This is the insulating body of a push-in terminal block (800 V, 105 °C, V-0), set every 5.2 mm on a top-hat rail 15 wide, 5.5 high and 1 mm thick, which it must grip and release by screwdriver. With x and z from the middle of the rail's back, it holds a copper bar 28.4 x 4.5 x 0.8 (underside z 18.45, collars 4.7 deep from x ±5.5 to ±14.2), 3 mm spring bends round (±6.1, 23.55), a 4.2 mm U spring round (-0.6, 15.45), buttons 3 x 3.7 at x ±9.3 (tops z 31, stroke 2.5), and a 0.6 mm cover with 1.2 mm pins at (±4.25, 16) and a 1.4 mm tongue near z 12. A jumper comb (back 4.1, pin 0.8 x 2) enters at x 1.8, a 2 mm probe reaches the left spring, and wires with 4 mm insulation lean outward 14 degrees and pull with 50 N; 2,000,000 a year. An end plate closes the row, with 1.3 mm pegs at (-2.55, 32.3), (6.15, 32.3), (-15.9, 14.2) and (15.9, 12.55) and a rib at (-3.6, 9).

The bar and its springs have to go in sideways, so the body is a tray: open in front, closed at the back, with pockets up to 4.6 mm deep in 5.2 mm. The next block's back covers the live parts in front; on the last block the end plate must be fitted before the power is on, or they stand bare at up to 800 V. It is injection moulded in PA6 V0, which insulates and is tough enough for a moulded-in latch.

- **Rail:** a fixed hook reaches 1.5 mm under one lip. A sprung loop reaches 0.85 mm under the other, with 0.2 mm of bend left to take up play. A rigid finger beside it locates the rail.
- **Wires:** each funnel is 4.5 mm wide at the top and narrows to 2.8 mm at the bar. Its inner wall is upright, so one slide draws it from above.
- **Buttons:** a sloping shoulder in each channel ends the stroke, and a ledge keeps the button in.
- **Comb:** two pads narrow its slot to 4.0 mm to grip the back.

Most walls have 0.5 degree of draft, and thick places are cored from the back. The latch's neck under a wire pull needs a test.

CAD program (FreeCAD, mm):

```python
"""Housing."""

import math
import FreeCAD as App
import Part
from FreeCAD import Vector

WIDTH, TOP, DECK, END_X = 5.2, 36.3, 31.0, 17.3
DRAFT = 0.5
DEPTH = 4.6  # of the pockets, down to the closed back
WIRE_DEPTH = 4.0  # of the pockets for the wires' ends
MID = WIDTH / 2  # middle plane of collars, springs, buttons and jumper shaft
HANDS = (-1, 1)
RAIL_W = 15
RAIL_H = 5.5
RAIL_T = 1
LIP_X, LIP_Z = RAIL_W / 2, RAIL_H - RAIL_T
HOOK_Z, CATCH = LIP_Z - 0.1, 0.85  # top of hook and latch, and how far the latch reaches under the lip
GRIP = 0.2  # the relaxed latch is drawn so far into the lip, and presses the rail into the fixed hook
FOOT_POCKET_DEPTH, LATCH_Y, FINGER_T = 2.0, 1.9, 1.0
LATCH_NARROWS_X, LATCH_NARROWS_Z = -14.8, 11.2
BAR_L = 28.4
BAR_T = 0.8
BAR_Z = 18.45
LEAN = 14  # of the wires
WINDOW_W = 2.8
WALL_X = 13.75
SOCKET_W = 2.2
CLAMP_X = 6.1
CLAMP_Z = 23.55
BUTTON_X, BUTTON_W, PLAY, STROKE = 9.3, 3.7, 0.1, 2.5
HEAD_L = 3.0
HOLLOW_R = 3.0
HOLLOW_DEPTH = 0.45
LEDGE = -0.1
SHOULDER = [(2, -STROKE), (0.2, -1.8 - STROKE), (LEDGE, -5.8), (LEDGE, -7), (2, -7)]  # ends the stroke and leads the barb in
FUNNEL_X, FUNNEL_Y, FUNNEL_Z, FUNNEL_D, SLIT_W, SLIT_L = 13.85, 2.45, 29.6, 4.5, 2.4, 5.9
FUNNEL = [(32, 10.9, 16.65, FUNNEL_Y, 4.5, 2.2), (24.3, 10.98, 15.45, FUNNEL_Y, 4.35, 2.1),
          (BAR_Z + BAR_T, 11.03, WALL_X, MID, WINDOW_W, 1.2)]
PORT_X, PORT_D, PORT_DEPTH, WELL_X, WELL_W = -5.6, 2.3, 6.3, -4.2, 4.1  # a 2 mm probe touches the left clamp spring
COMB_X, COMB_Z, COMB_W, COMB_GUIDE_Z, RELIEF_Z = 1.8, 29.05, 4.2, 22.2, 20.3
PEG_HOLES, PEG_D, PEG_DEPTH = [(COMB_X - 4.35, 32.3), (COMB_X + 4.35, 32.3), (-15.9, 14.2), (15.9, 12.55)], 1.3, 3.8
RIB_Z, RIB_PITCH = 17.5, 2.05
COVER_Y = 0.1
COVER_T = 0.6
PINS = [(-4.25, 16), (4.25, 16)]
PIN_D = 1.2
SEAM_H = 1.4
TOWER = [(COMB_X + COMB_W / 2, COMB_Z, 0.3), (3.95, 30.8), (4.3, 34.1, 0.3), (7.05, 35.3), (7.05, 35.7), (6.65, 35.8, 0.15), (6.65, TOP, 0.25)]
RIGHT_FLANK = [(7.7, TOP, 0.5), (8.05, 34.4), (8.6, DECK)]
END = [(11.2, DECK), (17.2, 29.5, 0.5), (17.2, 28.2), (17.1, 28), (17.75, 25.9, 0.8), (17.65, 25.25, 0.4), (17.05, 25.25),
       (16.85, 25.4), (16.1, 25.4, 0.25), (16.1, 24.6), (16.4, 24.4), (16.4, 21.8), (16.1, 21.6), (16.1, 20.8, 0.25),
       (16.85, 20.8), (17.05, 20.95), (17.65, 20.95, 0.4), (17.75, 20.3, 0.8), (END_X, 18.3)]
FOOT = [(END_X, 10.45), (17.75, 10.05, 0.4), (17.75, 5.35, 1.7), (6, -0.3, 0.9), (6, HOOK_Z - 0.3, 0.5), (LIP_X - 0.6, HOOK_Z),
        (LIP_X, HOOK_Z), (LIP_X, RAIL_H), (-5.9, RAIL_H), (-5.9, 6.85, 0.4), (-4, 8.2), (-4, 9.9), (-3.6, 10.45, 0.6)]
LATCH = [(-4.25, 11.95, 0.3), (GRIP - LIP_X, 5.9, 1.5), (GRIP - LIP_X, HOOK_Z, 0.25), (GRIP + CATCH - LIP_X, HOOK_Z, 0.1),
         (GRIP + CATCH - LIP_X, 0.3, 2.5), (-18.3, 0.3, 0.6), (-18.8, 4.2, 0.4), (-16.8, 4.2, 1.2), (-16.85, 6.1), (-17.4, 8.5, 14),
         (-17.05, 12.1), (-END_X, 12.6), (-END_X, 13.3), (-18.15, 14.15, 0.4), (-END_X, 14.85)]
LEFT_FLANK = [(-7.3, DECK), (WELL_X, 33), (WELL_X, TOP, 0.5)]
LATCH_EYE = [(-16.05, 12.7, 0.25), (-16.5, 8.5, 14), (-15.4, 3.7, 8), (-15.35, 1.1, 0.5), (-7.15, 1, 1.75), (-7.15, 3.3, 0.5),
             (-9.2, 3.4, 0.9), (-9.2, 5.6, 1), (-7.8, 7.8, 2), (-5.5, 11.65, 0.2), (-6, 11.95, 0.2),
             (-8.8, 8.7), (-10.55, 6, 0.3), (-11.1, 6.55, 1), (-13, 9.95, 0.7), (-15.5, 9.95, 1.7), (-15.5, 12.7, 0.25)]
LATCH_ZONE = [(-15, -1), (-6.1, -1), (-6.1, 7), (-4.3, 9), (-4.3, 11.3), (-6.1, 11.3), (-8, 8.6), (-9.7, 5.4), (-15, 5)]
FINGER = [(-11.1, 6.55), (-8.9, 4.3, 0.4), (-LIP_X - 0.15, 5.1), (-LIP_X - PLAY, 6, 1), (-8.15, 7.5, 2), (-8.15, 8.45, 0.5), (-11.1, 8.45)]
TOOL_POCKET = [(-18.5, 4.4), (-17.95, 4.1, 0.3), (-17, 2.55, 0.15), (-17.45, 2.2, 0.4), (-17.4, 1.25, 0.5), (-16.2, 1.25, 0.55),
               (-16.25, 3.6, 8), (-17, 6.3), (-18.5, 6.3)]
EASED_EDGES = [[(0, -0.5), (0.25, -0.5), (0, 6.5)], [(0, 34.5), (0.4, TOP + 0.2), (0, TOP + 0.2)]]  # (y, z) at foot and lips
FINGER_POCKET = [(-9.25, 8.5, 0.5), (-7.9, 8.5), (-7.9, 9.5), (-9.3, 9.5), (-10.1, 10.05, 0.8), (-11.45, 9.3, 1), (-10.4, 7.3, 2), (-9.1, 6.2, 0.3)]
RIB_GROOVE = [(-4.2, 8.5), (-3, 8.5), (-3, 9.5), (-4.2, 9.5)]  # for the end plate's rib
FOOT_POCKET = [(-3.15, 10.15, 0.3), (-3.15, 7.8, 0.6), (-4.1, 7.1, 0.25), (-4.1, 6.6, 0.25), (9.25, 6.6, 1.2), (9.25, 3.8, 0.4),
               (7.75, 2.9, 0.45), (7.75, 1.85, 0.45), (16.45, 6.1, 0.3), (16.45, 11.1, 0.6), (15.5, 11.1, 0.6), (14.7, 10.15, 0.5)]
RECESS = [(-14.8, 17.8, 1.2), (-14.8, 11.05, 0.4), (-7.7, 11.05, 0.3), (-6.7, 12.35, 0.4), (-3.9, 12.35, 1), (-3.25, 11.05, 0.3),
          (14.8, 11.05, 0.4), (14.8, 17.8, 1.2), (13.1, 17.8), (13.1, 18.6), (-13.1, 18.6), (-13.1, 17.8)]
CHAMBER_MOUTH = [(4.4, 19), (4.4, 25.5, 1.8), (6.6, 25.5), (7.3, 24.9), (7.3, 19)]
CHAMBER = [(4.5, 19), (4.5, 25.25, 1.65), (6.9, 25.25), (7.3, 25), (9.75, 25), (9.75, 20.8), (11.9, 19.85), (11.9, 19)]
POST = [(-0.8, 0.75, 0.7), (1.3, 0.75, 0.7), (0.2, -2.3, 0.3)]  # about the centre of the bend, which floats clear of it with a wire in
END_NOTCH = [(15.55, 20), (15.55, 23.4, 0.25), (13.5, 20.4, 0.2), (15, 20.3)]  # shallow in front of the funnel
END_POCKET = [(16.5, 19.65), (15.55, 20.55), (14.9, 20.55), (14.9, 17.9), (15.4, 17.6)]
END_POCKETS = [END_POCKET + [(15.4, floor), (16.5, floor)] for floor in (15.55, 13.9)]
SQUARE_POCKET = [(4.7, 27.8, 0.2), (4.7, 25.4, 0.2), (5.7, 26, 2), (6.7, 26, 0.2), (6.7, 27.8, 0.2)]
DEEP_POCKET = [(-4, 27.8), (-4, 21.35), (-1.25, 21.35, 0.2), (-1.25, 27.8, 0.2)]
SHALLOW_POCKET = [(-6.5, 30.05, 0.2), (-6.5, 25.95, 0.2), (-5.4, 25.95), (-3.8, 24.35), (-3.8, 27.8), (-4.45, 27.8, 0.2), (-4.45, 30.05, 0.2)]
STEP = [(-4, 20.15), (-2.1, 20.15), (-2.1, 21.55), (-4, 21.55)]
SLOT_X, SLOT_FLOOR, SLOT_ROOF = BAR_L / 2 + 0.15, BAR_Z - 0.05, BAR_Z + BAR_T + 0.15
BAR_SLOT = [(-SLOT_X, SLOT_ROOF), (-SLOT_X, SLOT_FLOOR), (SLOT_X, SLOT_FLOOR), (SLOT_X, SLOT_ROOF),
            (2.8, SLOT_ROOF), (2.8, RELIEF_Z), (0, RELIEF_Z), (0, SLOT_ROOF), (-2.1, SLOT_ROOF), (-2.1, RELIEF_Z), (-4, RELIEF_Z), (-4, SLOT_ROOF)]
BAR_LEAD_IN = [(-14.4, 18.2), (14.4, 18.2), (14.4, 19.8), (-14.4, 19.8)]
MARKER_SEAT = [(4.05, 32.95), (4.4, 33.5, 0.5), (6, 34, 2), (6.8, 33.9, 0.2), (6.8, 34.6, 0.2), (6.2, 35.25), (4.05, 35.25)]
COMB_PAD = [(4.1, 28.6), (4.1, 31), (3.8, 30.4), (3.8, 28.6)]  # grips the comb, without an undercut
COLLAR_POCKET = [(5.45, 18.6), (5.45, 15.65), (13.4, 13.65), (14.3, 17.2), (14.3, 18.6)]  # carries the collar's rim and backs the contact wall
WIRE_POCKET = [(5.6, 16), (5.6, 14.05, 0.3), (7.5, 14.05), (8.4, 12.9, 0.4), (12.4, 12.9, 0.3), (12.6, 16)]
CRADLE = [(-3.8, 18.6), (-2.55, 13, 2.1), (2.6, 13, 0.5), (3.15, 18.6)]
CRADLE_POST = [(-1.6, 14.05, 0.8), (0.4, 14.05, 0.8), (-1, 18.1, 0.5), (-2.3, 18.1, 0.5)]
TOWER_POCKET = [(4.8, 28.6, 0.3), (6.7, 28.6, 0.3), (6.7, 31, 0.3), (4.8, 31, 0.3)]
STOP_POCKET = [(-12.5, 10.3, 0.3), (-10.6, 6.9, 0.4), (-8.5, 10.3, 0.3)]
BAND_POCKETS = [[(-14.7, 11, 0.3), (-8.2, 11, 0.3), (-8.2, 12.2, 0.3), (-14.7, 12.2, 0.3)],
                [(-2.6, 11, 0.3), (14.2, 11, 0.3), (14.2, 12.2, 0.3), (7, 12.2), (3.7, 14.3, 0.3), (3.7, 12.2), (-2.6, 12.2, 0.3)]]
PART_DEPTH_POCKETS = [(BAR_LEAD_IN, 0.6), (RECESS, COVER_Y + COVER_T), (SHALLOW_POCKET, 0.7), (STEP, 0.15), (TOOL_POCKET, 4.2),
                      (RIB_GROOVE, FINGER_T), (FINGER_POCKET, FINGER_T), (FOOT_POCKET, FOOT_POCKET_DEPTH)]
PAIRED_POCKETS = [(CHAMBER_MOUTH, 0.6), (CHAMBER, DEPTH), (COLLAR_POCKET, DEPTH), (WIRE_POCKET, WIRE_DEPTH), (END_NOTCH, 0.7)]
SEAM = [(-13.9, 11.7), (-7.75, 11.7), (-6.9, 12.85), (-3.65, 12.85), (-3, 11.7), (13.9, 11.7),
        (13.9, 12.3), (-2.65, 12.3), (-3.3, 13.45), (-7.2, 13.45), (-8.05, 12.3), (-13.9, 12.3)]


def flipped(rows, about=0):
    """The mirror image of a run of corners, in reverse order."""
    return [(2 * about - x, *rest) for x, *rest in reversed(rows)]


def ribs(count):
    return [(END_X + out, RIB_Z - k * RIB_PITCH + up, radius) for k in range(count)
            for out, up, radius in ((0, 0.35, 0), (0.55, 0, 0.12), (0, -0.35, 0))]


def rounded(width, height, radius, x=0, y=0):
    """The corners of a rounded rectangle about (x, y)."""
    return [(x + i * width / 2, y + j * height / 2, radius) for i, j in ((-1, -1), (1, -1), (1, 1), (-1, 1))]


def narrowed(rows, inset):
    """The corners of an outline moved inward, with the radii about the same centres."""
    runs = list(zip(rows[-1:] + rows[:-1], rows, rows[1:] + rows[:1]))
    area = sum(a[0] * b[1] - b[0] * a[1] for a, b, _ in runs)
    step = inset if area > 0 else -inset
    moved = []
    for before, row, after in runs:
        u = Vector(row[0] - before[0], row[1] - before[1], 0).normalize()
        v = Vector(after[0] - row[0], after[1] - row[1], 0).normalize()
        shift = step / (1 + u.dot(v))
        radius = row[2] if len(row) > 2 else 0
        if radius:
            radius -= step if u.cross(v).z > 0 else -step
        moved.append((row[0] - (u.y + v.y) * shift, row[1] + (u.x + v.x) * shift, radius))
    return moved


def outline(rows, plane):
    """A wire from corners and their radii."""
    corners = [plane.multVec(Vector(row[0], row[1], 0)) for row in rows]
    count = len(rows)
    runs = []
    for k, row in enumerate(rows):
        corner = corners[k]
        radius = row[2] if len(row) > 2 else 0
        if not radius:
            runs.append([corner])
            continue
        back = (corners[k - 1] - corner).normalize()
        ahead = (corners[(k + 1) % count] - corner).normalize()
        half = back.getAngle(ahead) / 2
        reach = radius / math.tan(half)
        inward = (back + ahead).normalize()
        runs.append([corner + back * reach, corner + inward * (radius / math.sin(half) - radius), corner + ahead * reach])
    edges = []
    for k, run in enumerate(runs):
        if len(run) == 3:
            edges.append(Part.Arc(*run).toShape())
        edges.append(Part.LineSegment(run[-1], runs[(k + 1) % count][0]).toShape())
    return Part.Wire(edges)


def side(y=0.0):
    """The plane parallel to the open side, y behind it."""
    return App.Placement(Vector(0, y, 0), App.Rotation(Vector(1, 0, 0), 90))


def level(z):
    """The horizontal plane at z."""
    return App.Placement(Vector(0, 0, z), App.Rotation())


def across(x):
    """The plane at x, for outlines in (y, z)."""
    return App.Placement(Vector(x, 0, 0), App.Rotation(Vector(1, 1, 1), 120))


def prism(rows, plane, x, y, z):
    """An outline extruded straight."""
    return Part.Face(outline(rows, plane)).extrude(Vector(x, y, z))


def is_straight(edge):
    return abs(edge.Length - edge.Vertexes[0].Point.distanceToPoint(edge.Vertexes[-1].Point)) < 1e-6


def loft(sections):
    """A ruled solid through the sections, with true planes between their straight edges."""
    faces = []
    for face in Part.makeLoft(sections, True, True).Faces:
        if type(face.Surface) is Part.BSplineSurface and all(is_straight(e) for e in face.Edges):
            points = [v.Point for v in face.OuterWire.OrderedVertexes]
            face = Part.Face(Part.makePolygon(points + points[:1]))
        faces.append(face)
    solid = Part.Solid(Part.Shell(faces))
    if solid.Volume < 0:
        solid.reverse()
    return solid


def tapered(rows, start, end, angle):
    """An outline drawn from plane to plane, narrowing by the angle."""
    inset = (end.Base - start.Base).Length * math.tan(math.radians(angle))
    return loft([outline(rows, start), outline(narrowed(rows, inset), end)])


def drafted(rows, start, end):
    """An outline drawn from y = start to y = end, narrowing by the draft."""
    return tapered(rows, side(start), side(end), DRAFT)


def place(hand, x, y, z, lean=0):
    """A place at the right (1) or, turned round, at the left (-1) end, leaning outward."""
    turn = App.Rotation(Vector(0, 0, 1), 90 - 90 * hand) * App.Rotation(Vector(0, 1, 0), lean)
    return App.Placement(Vector(hand * x, y, z), turn)


def side_reliefs():
    """The latch narrows to pass behind the finger; foot and tower lips are eased."""
    run_x = 1 / math.tan(math.radians(30))
    run_z = 1 / math.tan(math.radians(24))
    plan = [(LATCH_NARROWS_X - run_x, -1), (0, -1), (0, 3), (LATCH_NARROWS_X + 3 * run_x, 3)]
    profile = [(-1, -2), (3, -2), (3, LATCH_NARROWS_Z - 3 * run_z), (-1, LATCH_NARROWS_Z + run_z)]
    relief = prism(LATCH_ZONE, side(), 0, LATCH_Y, 0)
    relief = relief.common(prism(plan, level(-2), 0, 0, 16))
    relief = relief.common(prism(profile, across(-16), 16, 0, 0))
    return [relief] + [prism(rows, across(-END_X - 3), 2 * (END_X + 3), 0, 0) for rows in EASED_EDGES]


def side_pockets():
    """All that is hollowed from the open side."""
    pockets = [drafted(rows, 0, DEPTH) for rows in (flipped(END_POCKETS[0]), END_POCKETS[1], BAR_SLOT, CRADLE, SQUARE_POCKET,
                                                    DEEP_POCKET, MARKER_SEAT, flipped(MARKER_SEAT, COMB_X))]
    for rows, depth in PAIRED_POCKETS:
        pockets += [drafted(rows, 0, depth), drafted(flipped(rows), 0, depth)]
    for rows, depth in (*PART_DEPTH_POCKETS, (SEAM, COVER_Y + COVER_T + SEAM_H + PLAY)):
        pockets.append(drafted(rows, 0, depth))
    inward = Vector(0, 1, 0)
    for x, z in PINS:  # for the cover's pins
        pockets.append(Part.makeCylinder(PIN_D / 2, PEG_DEPTH, Vector(x, 0, z), inward))
    for x, z in PEG_HOLES:  # for the end plate's pegs
        pockets.append(Part.makeCone(PEG_D / 2, PEG_D / 2 - 0.05, PEG_DEPTH, Vector(x, 0, z), inward))
        pockets.append(Part.makeCone(PEG_D / 2 + 0.3, PEG_D / 2 - 0.05, 0.7, Vector(x, 0, z), inward))
    for hand in HANDS:  # where the funnels break through the side
        tilt = App.Placement(Vector(hand * FUNNEL_X, FUNNEL_Z, 0), App.Rotation(Vector(0, 0, 1), -hand * LEAN))
        slit = rounded(SLIT_W, SLIT_L + 1.2, 0.6, 0, (1.2 - SLIT_L) / 2)
        pockets.append(prism(slit, side() * tilt, 0, FUNNEL_Y, 0))

    hollow = pockets[0]
    for pocket in pockets[1:]:
        hollow = hollow.fuse(pocket)
    hollow = hollow.removeSplitter()

    # A post with a tapered end stays standing in the bend of each spring
    clamp_post = [(CLAMP_X + x, CLAMP_Z + z, radius) for x, z, radius in POST]
    for rows, front in ((clamp_post, 0.7), (flipped(clamp_post), 0.7), (CRADLE_POST, 1.2)):
        hollow = hollow.cut(drafted(rows, DEPTH, front))
        front_rows = narrowed(rows, (DEPTH - front) * math.tan(math.radians(DRAFT)))
        hollow = hollow.cut(tapered(front_rows, side(front), side(front - 0.45), 25))
    return hollow


def button_channel():
    """Room for a button, whose head is hollow on the side of the funnel."""
    play, top, length = 2 * PLAY, 7, 13.2
    plan = rounded(HEAD_L + 2 * play, BUTTON_W + 2 * play, 0.2 + play)
    channel = tapered(plan, level(top), level(top - length), DRAFT)
    radius = HOLLOW_R - play
    channel = channel.cut(Part.makeCone(radius + length * math.tan(math.radians(DRAFT)), radius, length,
                                        Vector(HEAD_L / 2 - HOLLOW_DEPTH + HOLLOW_R, 0, top - length)))
    return channel.cut(prism(SHOULDER, side(-WIDTH), 0, 2 * WIDTH, 0))


def top_openings():
    """Button channels, test port with its well, and the shaft for the jumper comb."""
    channel = button_channel()
    openings = [channel.transformed(place(hand, BUTTON_X, MID, DECK).toMatrix()) for hand in HANDS]
    openings.append(tapered(rounded(4, WELL_W, 0.7, WELL_X - 2, WIDTH / 2), level(DECK), level(DECK + 7), -DRAFT))
    openings.append(Part.makeCone(PORT_D / 2 - 0.06, PORT_D / 2, PORT_DEPTH, Vector(PORT_X, WIDTH / 2, DECK - PORT_DEPTH)))
    openings.append(Part.makeCone(PORT_D / 2 - 0.06, PORT_D / 2 + 0.15, 0.25, Vector(PORT_X, WIDTH / 2, DECK - 0.25)))
    shaft_top = COMB_Z + 0.35
    shaft = rounded(COMB_W - 0.15, COMB_W - 0.1, 0.6, COMB_X, MID)
    guide = narrowed(shaft, (shaft_top - COMB_GUIDE_Z) * math.tan(math.radians(3)))
    socket = rounded(1, SOCKET_W, 0.1, COMB_X, MID)  # leads the pin into its collar
    openings.append(loft([outline(shaft, level(shaft_top)), outline(guide, level(COMB_GUIDE_Z)),
                          outline(socket, level(RELIEF_Z - PLAY))]))
    return openings


def funnels():
    """The wire entries: a chamfered mouth, room for the insulation, and a taper to the collar."""
    taper = loft([outline(rounded(outer - inner, width, radius, (inner + outer) / 2, y), level(z))
                  for z, inner, outer, y, width, radius in FUNNEL])
    entries = [taper, taper.mirror(Vector(0, 0, 0), Vector(1, 0, 0))]
    for hand in HANDS:
        # The seam of the cone is turned to the slit in the open side
        turn = App.Placement(Vector(0, 0, 0), App.Rotation(Vector(0, 0, 1), -90 * hand))
        mouth = Part.makeCone(FUNNEL_D / 2 - 1, FUNNEL_D / 2 + 1, 2, Vector(0, 0, -1))
        entries.append(mouth.transformed((place(hand, FUNNEL_X, FUNNEL_Y, FUNNEL_Z, LEAN) * turn).toMatrix()))
    return entries


rim = TOWER + RIGHT_FLANK + END + ribs(3) + FOOT + LATCH + flipped(END + ribs(2)) + LEFT_FLANK + flipped(TOWER, COMB_X)
housing = drafted(rim, 0, WIDTH)
for tool in [drafted(LATCH_EYE, WIDTH, 0)] + side_reliefs():
    housing = housing.cut(tool)
housing = housing.fuse(drafted(FINGER, 0, FINGER_T)).removeSplitter()

tools = [drafted(rows, WIDTH, WIDTH - FOOT_POCKET_DEPTH) for rows in (FOOT_POCKET, *BAND_POCKETS)]
tools += [drafted(rows, WIDTH, LATCH_Y) for rows in (TOWER_POCKET, flipped(TOWER_POCKET, COMB_X), STOP_POCKET)]
tools.append(side_pockets())
tools += top_openings()
tools += funnels()
for tool in tools:
    housing = housing.cut(tool)

for rows in (COMB_PAD, flipped(COMB_PAD, COMB_X)):
    housing = housing.fuse(prism(rows, side(MID - WIDTH / 4), 0, WIDTH / 2, 0))

result = housing.removeSplitter()
Part.show(result)
```
